We need 10 lids a year to close the rear axle box of a small pipe crawler, keeping fingers and dirt off the turning axle. Seen from above, with the axle as datum, the box top is 16 mm wide and runs from 12.5 mm ahead to 10 mm astern; its opening runs from 5.2 mm ahead to 6 mm astern and is 12.2 mm wide, and four 1.6 mm screws stand in a 16 x 11 mm pattern. The battery tray begins 12.5 mm ahead, guide rollers turn 11.5 mm astern, the axle's axis is 7.25 mm below the box top, and a finger may press with 10 N.

A flat plate of 20 x 16 x 1 mm, centred on the axle, covers the opening and stays clear of tray and rollers. The 2.5 mm of box top that it leaves bare next to the tray is solid. Under it a 0.8 mm deep spigot drops into the opening with 0.15 mm of play all round, so the lid finds its place before the screws go in. The spigot sits 0.4 mm astern of the plate's middle, as the opening does, and its lower edge has a 0.3 mm chamfer to lead it in.

Plate and spigot together are 1.8 mm thick where a finger would press. Over the 12.2 mm span, 10 N gives 30.5 N mm / 5.9 mm³, about 5 MPa, which is little for nylon.

It is printed in PA12 powder and used as printed: no face needs better accuracy, and ten pieces don't justify a tool. Four plain 1.8 mm holes pass the screws.

The model, in CadQuery:

```python
"""Tail lid."""

import cadquery as cq

BOX_W = 16
FIT = 0.15
LEAD_IN = 0.3
EDGE = 0.8
M16_CLEAR = 1.8
AXLE_D = 3
AXLE_BEARING = dict(bore=AXLE_D, inner_d=4.1, race_d=5.1, outer_d=6, width=2.5)  # MF63ZZ
FLANGE_T = 0.6
BEARING_Y = BOX_W / 2 + FLANGE_T - AXLE_BEARING["width"]  # the bearings' inner faces, and the room between the box walls
BLOCK_L = 20
LID_T = 1
LID_SCREWS = (16, 11)
ROOM_X = (-5.2, 6)

spigot = (
    cq.Workplane("XY")
    .center(sum(ROOM_X) / 2, 0)
    .rect(ROOM_X[1] - ROOM_X[0] - 2 * FIT, 2 * (BEARING_Y - FIT))
    .extrude(-EDGE)
    .faces("<Z")
    .edges()
    .chamfer(LEAD_IN)
)

lid = (
    cq.Workplane("XY")
    .rect(BLOCK_L, BOX_W)
    .extrude(LID_T)
    .edges("|Z")
    .fillet(EDGE)
    .union(spigot)
    .faces(">Z")
    .workplane(origin=(0, 0, LID_T))
    .rarray(*LID_SCREWS, 2, 2)
    .hole(M16_CLEAR)
)

result = lid
```
